A 100 kg drone lands on two front legs that are screwed up against this plate in its belly.

Datum: the middle of the plate's underside; x forward, y left; mm.
- Each leg is a bar 78 wide and 8 thick. It lies flat against the underside from y = 32 to about 62, then bends down. Its 6.6 holes lie at (-26, 41), (0, 41), (26, 41), (-13, 56) and (13, 56), and mirrored on the other side. Screws go in from below, and there is no access from above.
- Each foot stands 360 from the centre line and takes 1 kN upwards in a 3 g landing.
- Two plywood frames, 6 thick, stand across the fuselage with their inner faces at x = ±45. Each has two slots, 30.2 wide, centred on y = ±45, open at the bottom and closed 8.1 above the datum.
- 40 a year.

Both legs push up at once, and their moments meet in this plate. The frames take the upward force at y = 45, so the plate bends under 1 kN x (360 - 45) mm = 315 N m.

The weakest section runs through a row of three screw holes, where 72 of the 90 mm width remain. At 8 mm thick its section modulus is 768 mm³ and the stress 410 MPa. Aluminium 7075-T6 yields near 500 MPa, so it holds with a modest margin. 6061 would yield, and so would 7075 at 6 mm, with 730 MPa.

With no access from above, the ten holes are tapped M6 through the full 8 mm. The plate is a rectangle of 90 x 144 mm that just fits between the frames. Two tenons at each end, 30 mm wide and 6 mm long, pass through the frames' slots. A water jet cuts the outline, because a laser would leave fine cracks in the edges of 7075, and the plate is anodised. The jet leaves a radius of about 0.5 mm where the tenons meet the plate, so the edges of the plywood slots are eased with a file.

The part in FreeCAD (millimetres):

```python
"""Leg plate."""

import FreeCAD as App
import Part
from FreeCAD import Vector

PLY = 6
TENON = 30
TENON_Y = 45
LEG_BOLTS = ((-26, 41), (0, 41), (26, 41), (-13, 56), (13, 56))
LEG_PLATE = (90, 144, 8)

width, length, thickness = LEG_PLATE

plate = Part.makeBox(width, length, thickness, Vector(-width / 2, -length / 2, 0))
corners = [e for e in plate.Edges if abs(e.BoundBox.ZLength - thickness) < 0.01]
plate = plate.makeFillet(3, corners)

tenon_width = width + 2 * PLY
tenons = [
    Part.makeBox(tenon_width, TENON, thickness,
                 Vector(-tenon_width / 2, side * TENON_Y - TENON / 2, 0))
    for side in (1, -1)
]
plate = plate.multiFuse(tenons).removeSplitter()

holes = [
    Part.makeCylinder(3, thickness + 2, Vector(x, side * y, -1))
    for x, y in LEG_BOLTS for side in (1, -1)
]
plate = plate.cut(holes)

result = plate
Part.show(result)
```
